When a 3.3 kg floor robot drives into furniture at 0.3 m/s, its bumper must give way and report it. Origin: floor under the body's centre, y forward; angles from +x.

- Body behind it: radius 141 up to z 78.4, then a step of radius 135 up to z 82. The gap on top must stay covered.
- Movement: 3 mm back, 1.5 mm to each side. Stops on the body, 2 mm wide and reaching out to x = ±15, end at y = 145.3, z 19 to 25.
- A leaf spring pushes it forward with about 3 N.
- Two lever switches on the body report the hit: its inner face presses their levers, which reach out to radius 148.9 near 37° and 143°, z 32.8 to 36. Under them, stops 3 mm wide end at radius 147, z 19 to 25.
- A flat ring closes it from below: top at z 15.3, radius 141 to 150.3, with 2.5 mm holes at radius 147, at 7.3, 50.6, 80.8, 99.2, 135.4 and 172.7°.
- An infrared window, 43.9 x 12.4, sits in front at x = 0, z 64.25.
- Yearly need: 60,000.

Each hit brings ½ × 3.3 × 0.3² = 0.15 J. The spring takes only 3 N × 3 mm = 0.01 J of it; the other 0.14 J lands on the stops. If the wall gives 1 mm there, that is about 140 N on average and 280 N at the peak, again and again, so I choose PC-ABS for its toughness and mould it with a 2.5 mm wall. Whether this wall lasts must be tried on the first mouldings.

The stops set the inside: 3 mm ahead of them the inner face has a radius of 149, which puts the outside at 151.5. The wall turns inward on top as a lip that ends at radius 138.4. It clears the step by 3.4 mm, more than the travel, and still covers the edge of the body at rest.

The piece leaves its mould forward. It ends 12 mm ahead of the centre, where the round wall still leans 4.5° off that direction, so it needs no extra draft. The six screw bosses run forward as fins for the same reason. Straight fins would scrape along the mould, as the two at the ends are about 22 mm deep, so the flanks and tops narrow toward the back by 0.5°. That takes 0.2 mm off each flank at the screw and leaves the fin 4.4 mm wide there, twice the screw's diameter. The pilots lie across the draw, so a slide must first pull their pins out downward; it also forms the fins' flat undersides, which therefore need no draft. Each fin has a 1.7 mm pilot, 6 mm deep, for a 2.2 mm screw through the ring. The window's opening is 44 x 12.5 with rounded corners.

CAD program (build123d, mm):

```python
"""Bumper."""

import math
from build123d import *

DRAFT = 1
TINY, SMALL, MID, LONG = 1.9, 2.2, 2.6, 2.9  # thread-forming screws, which lock themselves
PILOT = {TINY: 1.5, SMALL: 1.7, MID: 2.0, LONG: 2.3}
BUMPER_R = 151.5
DECK_Z = 82
LEDGE_R = 135
BUMPER_END_Y, BUMPER_WALL, BUMPER_TRAVEL = 12, 2.5, 3
SKID_Z = (13.5, 15.3)
SKID_SCREW_R, SKID_SCREW_ANGLES = 147, (7.3, 50.6, 80.8, 99.2, 135.4, 172.7)
EYE = (-22, 22, 58, 70.5)  # window of the docking receiver


def polar(r, degrees, about=(0, 0)):
    return about[0] + r * math.cos(math.radians(degrees)), about[1] + r * math.sin(math.radians(degrees))


def discs(d, points=((0, 0),)):
    with BuildSketch() as sketch:
        with Locations(*points):
            Circle(d / 2)
    return sketch.sketch


def rect(x0, x1, y0, y1, r=0):
    with BuildSketch() as sketch:
        with Locations(((x0 + x1) / 2, (y0 + y1) / 2)):
            if r:
                RectangleRounded(abs(x1 - x0), abs(y1 - y0), r)
            else:
                Rectangle(abs(x1 - x0), abs(y1 - y0))
    return sketch.sketch


def outline(points, r=0):
    """A polygon; a third number in a point, or r, rounds the corner."""
    area = sum(a[0] * b[1] - a[1] * b[0] for a, b in zip(points, points[1:] + points[:1]))
    with BuildSketch() as sketch:
        Polygon(*[p[:2] for p in points[:: 1 if area > 0 else -1]], align=None)
        for p in points:
            if radius := p[2] if len(p) > 2 else r:
                fillet(sketch.vertices().sort_by_distance((p[0], p[1], 0))[0], radius)
    return sketch.sketch


def link(a, b, width):
    with BuildSketch() as sketch:
        with Locations(((a[0] + b[0]) / 2, (a[1] + b[1]) / 2)):
            SlotCenterToCenter(math.dist(a, b), width, rotation=math.degrees(math.atan2(b[1] - a[1], b[0] - a[0])))
    return sketch.sketch


def drawn(sketch, z0, z1, draft=DRAFT, on=Plane.XY):
    """The sketch drawn from height z0 to z1 of a plane, narrowing by the draft."""
    solids = []
    for face in sketch.faces():
        face = face if face.normal_at().Z > 0 else -face
        solid = Solid.extrude(face, (0, 0, z1 - z0))
        if draft:
            sides = [f for f in solid.faces() if abs(f.normal_at().Z) < 0.5]
            solid = solid.draft(sides, Plane((0, 0, 0), z_dir=(0, 0, z1 - z0)), draft)
        solids.append(solid.moved(on.location * Location((0, 0, z0))))
    return solids


def pocket(sketch, z0, z1, draft=DRAFT, on=Plane.XY):
    add(drawn(sketch, z0, z1, draft, on), mode=Mode.SUBTRACT)


def holes(d, points, z0, z1, on=Plane.XY):
    pocket(discs(d, points), z0, z1, 0, on)


def turned(points, at=(0, 0), on=Plane.XY):
    """A solid of revolution about the plane's z axis, from (radius, height) points."""
    return Solid.revolve(Plane.XZ * outline(points).face(), 360, Axis.Z).moved(on.location * Location((*at, 0)))


ALONG_Y = Plane.XZ  # sketches in (x, z), heights in -y
SKID_SCREWS = [polar(SKID_SCREW_R, a) for a in SKID_SCREW_ANGLES]


def bumper_body(by):
    """All that the bumper wraps, out to its outer face (by = 0) or a face so far inside it."""
    r, lip = BUMPER_R - by, DECK_Z + 0.2 - by * 1.1
    return turned([(0, 5), (r, 5), (r, lip - 1.9, 5 - by), (LEDGE_R - 2, lip + 0.7), (0, lip + 0.7)])


def skid_fin(x, y):
    """Takes a screw of the ring below; its flanks and top narrow toward the back, for the mould."""
    foot, top = SKID_Z[1], SKID_Z[1] + 7.5
    plan = link((x, y), (x, y + 22), 4.8) & discs(2 * BUMPER_R - 2)
    return drawn(plan, foot, top, 0)[0] & drawn(rect(x - 2.4, x + 2.4, foot - 1, top), -y - 24, 3 - y, 0.5, ALONG_Y)[0]


front = rect(-160, 160, BUMPER_END_Y, 160)
with BuildPart() as part:
    add(bumper_body(0) - bumper_body(BUMPER_WALL))
    add([skid_fin(*p) for p in SKID_SCREWS])
    add(drawn(front, SKID_Z[1], 90, 0), mode=Mode.INTERSECT)
    holes(2 * (LEDGE_R + BUMPER_TRAVEL + 0.4), [(0, 0)], 70, 90)
    holes(PILOT[SMALL], SKID_SCREWS, SKID_Z[1], SKID_Z[1] + 6)
    pocket(rect(*EYE, 4), -160, -140, 0, ALONG_Y)

result = part.part
```
